In our jig borer's speed selector, this rocker takes the motion of a hand lever and draws a shift rod by 42 mm. We make 40 machines a year, with one each.

The datum is the axis of a cross shaft; the rocker turns on it by a bronze bush of 25 mm outside diameter. Toward the operator, 211 mm out, a 12 mm steel ball moves from 63 mm above the axis to 18 mm below. It also wanders 3 mm to each side of the rocker's mid-plane. Its force is about 80 N, an estimate to be tested.

Inward, a 218 mm link leads to the rod's eye, which starts 238 mm from the axis and 90 mm above it and must come 42 mm nearer. The link turns on a shoulder screw with an M6 thread.

Another rocker stands 25 mm to one side; on the other, a crank begins 13 mm from the mid-plane. About 160 mm out, the outer arm passes a window that reaches from 42 mm below the axis to 76 mm above. Beyond it, the selector's housing is closed by a wall 18 mm thick, whose inner face is 220 mm from the axis.

The ball turns the rocker by 16.7° + 4.9° = 21.6°. For 42 mm at the link, the inner arm must be 42 / (2 × sin 10.8°) = 112 mm long. It stands about 84° from the outer arm, which places the link's end correctly at the start.

The ball's distance from the shaft varies between 211 and 220 mm, so it works in a slot that is open at the end. The slot is 12.2 mm wide, for 0.2 mm of play, and the prongs end 218 mm from the axis.

The plate is 8 mm thick. Since the ball wanders 3 mm each way, its contact stays 1 mm inside the edges; on a 6 mm plate it would reach them. The thickness also holds the M6 thread.

All features lie in one plane and the load is small, so the rocker is laser-cut from S235. Only the bush's bore is reamed and the pivot hole tapped. The outer arm tapers from 40 to 28 mm and clears the window.

The housing's wall limits the prongs. If they ended 1.5 mm past the ball's farthest centre, their corners would reach 222.2 mm from the axis when the arm passes level, 2.2 mm into the wall, and the shift would jam. Ending at 218 mm, their corners reach √(217² + 13²) + 1 = 218.4 mm and clear the wall by 1.6 mm. At the start the ball's centre then lies 2.3 mm past the prongs' ends. The ball is still 2 × √(6² − 2.3²) = 11.1 mm wide there, so the slot still holds it, with 1.1 mm of play instead of 0.2 mm. At the rod that is about 1.1 × 112 / 220 = 0.6 mm, which is small against its 42 mm.

The part in build123d (millimetres):

```python
"""Rocker A.

The origin is on the cross shaft's axis (the clutch shaft, below), in the plate's mid-plane; x runs inward, y up and z along the shaft.
The constants and the linkage's sums are in the machine's axes, where y runs inward and z up.
"""

import math
from build123d import *

UP = (0, 0, 1)
REAR = (1, 0, 0)
LEFT = (0, 1, 0)
ORIGIN, CUT = (0, 0, 0), Mode.SUBTRACT
SELECTOR_PAD_Y = -668
CLUTCH_AT = (126, -508, 305)
SELECTOR_X = 400
SELECTOR_Z = 325
SPEED_LEVERS = [(-10, 20, 44), (0, 20, 16), (50, 78, 30), (78, 34, 2)]  # degrees above the front in high and in low gear, place along the stud
SELECTOR_HUB_W = 14
GEAR_STAGES = [((40, 40), (35, 45)), ((40, 40), (30, 50)), ((40, 40), (22, 58)), ((52, 28), (17, 63))]  # high pair, low pair
SHIFT = 42
SHIFT_WAYS = (1, -1, 1, 1)
SHIFT_ROD_AT = [(565, 395), (515, 125), (540, 395), (490, 125)]
ROD_EYE = 270
ROCKER_ARMS = (112, 216, 130, 110)
ROCKER_T = 8
TAIL_BALL = 12
LINK_L = 218


def polar(radius, degrees):
    return radius * math.cos(math.radians(degrees)), radius * math.sin(math.radians(degrees))


def linked(eye, arm):
    """The angle, from +y about the clutch shaft, of an arm whose link ends at eye (y, z)."""
    dy, dz = eye[0] - CLUTCH_AT[1], eye[1] - CLUTCH_AT[2]
    span = math.hypot(dy, dz)
    return math.degrees(math.atan2(dz, dy) + math.copysign(math.acos((arm ** 2 + span ** 2 - LINK_L ** 2) / (2 * arm * span)), dz))


def link_place(x, side, eye, arm):
    """A link that lies beside an arm and its rod, from the arm's pin toward the rod's eye."""
    dy, dz = polar(arm, linked(eye, arm))
    pin = Vector(x + side * ROCKER_T / 2, CLUTCH_AT[1] + dy, CLUTCH_AT[2] + dz)
    return Plane(pin, x_dir=Vector(pin.X, *eye) - pin, z_dir=(side, 0, 0)).location


def linkage(stage):
    """A speed lever's ball-ended tail works in the slot of a rocker, whose other arm draws the shift rod by a link.

    It gives the tail's length and turn, the slot's turn and span, the arm's turn, the link's place and the lever's swing.
    """
    (high, low, station), (x, z), way, arm = SPEED_LEVERS[stage], SHIFT_ROD_AT[stage], SHIFT_WAYS[stage], ROCKER_ARMS[stage]
    half, reach, rise = (low - high) / 2, CLUTCH_AT[1] - SELECTOR_PAD_Y + station + SELECTOR_HUB_W / 2, SELECTOR_Z - CLUTCH_AT[2]
    tail = round(2 * (x - SELECTOR_X) / (1 + math.cos(math.radians(half))))
    throw = polar(tail, half)[1]
    eyes = [(-ROD_EYE - shift, z) for shift in (0, SHIFT)[::way]]
    slot = 180 - math.degrees(math.atan2(rise + throw, reach))
    shifted = reach * math.tan(math.radians(180 - slot - linked(eyes[1], arm) + linked(eyes[0], arm))) - rise
    return (tail, high + half - 180, slot, (reach, math.hypot(reach, rise + abs(throw))), linked(eyes[0], arm), link_place(x, 1 if stage < 2 else -1, eyes[0], arm),
                   half - math.degrees(math.asin(shifted / tail)))


BED = Location()
LINKAGES = [linkage(stage) for stage in range(len(GEAR_STAGES))]


def outline(points, plane=Plane.XY):
    """A face through corners (u, v) or (u, v, radius)."""
    corners = []
    for k, point in enumerate(points):
        here, radius = Vector(point[:2]), point[2] if len(point) > 2 else 0
        a, b = ((Vector(points[j % len(points)][:2]) - here).normalized() for j in (k - 1, k + 1))
        half = math.radians(a.get_angle(b)) / 2
        corners.append([here + a * radius / math.tan(half), here + (a + b).normalized() * radius * (1 / math.sin(half) - 1), here + b * radius / math.tan(half)] if radius else [here])
    edges = []
    for k, corner in enumerate(corners):
        if (corner[0] - corners[k - 1][-1]).length > 1e-6:
            edges.append(Edge.make_line(corners[k - 1][-1], corner[0]))
        if len(corner) > 1:
            edges.append(Edge.make_three_point_arc(*corner))
    return plane * Face(Wire(edges))


def oblong(us, vs, radius=0):
    return [(us[0], vs[0], radius), (us[1], vs[0], radius), (us[1], vs[1], radius), (us[0], vs[1], radius)]


def both(half):
    return -half, half


def across(axis, at):
    """The plane across an axis; u and v are y and z, x and z, or x and y."""
    return {"x": Plane.YZ.offset(at), "y": Plane.XZ.offset(-at), "z": Plane.XY.offset(at)}[axis]


def prism(axis, points, start, end, edge=0, mode=Mode.ADD, place=BED, draft=0):
    """An outline extruded along an axis; edge rounds the rim of its end."""
    way = Vector({"x": REAR, "y": LEFT, "z": UP}[axis]) * (end - start)
    face = outline(points, across(axis, start))
    with BuildPart() as feature:
        extrude(face if face.normal_at().dot(way) > 0 else -face, amount=way.length, dir=way.normalized(), taper=draft)
        if edge:
            fillet(feature.faces().sort_by(Axis(ORIGIN, way))[-1].edges(), edge)
    add(place * feature.part, mode=mode)


def turned(points, place=BED, mode=Mode.ADD):
    """A half section (r, z) revolved about the z of place."""
    with BuildPart() as feature:
        revolve(outline(points, Plane.XZ), Axis.Z)
    add(place * feature.part, mode=mode)


def boss(diameter, start, end, place=BED, edge=0, mode=Mode.ADD):
    turned([(0, start), (diameter / 2, start), (diameter / 2, end, edge), (0, end)], place, mode)


def bore(diameter, start, end, place=BED):
    boss(diameter, start, end, place, mode=CUT)


def belt_outline(span, radii):
    """The outline round two circles, one at the origin and one at span."""
    heading, lean = math.degrees(math.atan2(span[1], span[0])), math.degrees(math.asin((radii[0] - radii[1]) / math.hypot(*span)))
    points = []
    for (u, v), radius, middle, wrap in (((0, 0), radii[0], heading + 180, 180 + 2 * lean), (span, radii[1], heading, 180 - 2 * lean)):
        for side in (-1, 1):
            du, dv = polar(radius / math.cos(math.radians(wrap / 4)), middle + side * wrap / 4)
            points.append((u + du, v + dv, radius))
    return points


stage = 0

arm, slot = ROCKER_ARMS[stage], TAIL_BALL / 2 + 0.1
_, _, slot_turn, (near, far), arm_turn, _, _ = LINKAGES[stage]
tip = 218  # the prongs' corners swing past the housing's wall, 220 from the axis, with 1.6 to spare
with BuildPart() as rocker:
    prism("z", [(0, -20), (tip, -14, 1), (tip, 14, 1), (0, 20)], *both(ROCKER_T / 2), place=Rot(0, 0, slot_turn))
    prism("z", belt_outline((arm, 0), (23, 11)), *both(ROCKER_T / 2), place=Rot(0, 0, arm_turn))
    prism("z", oblong((near - slot - 2, far + 20), both(slot), slot), *both(ROCKER_T), mode=CUT, place=Rot(0, 0, slot_turn))
    bore(25, *both(ROCKER_T))
    bore(6, *both(ROCKER_T), Pos(*polar(arm, arm_turn)))

result = rocker.part
```
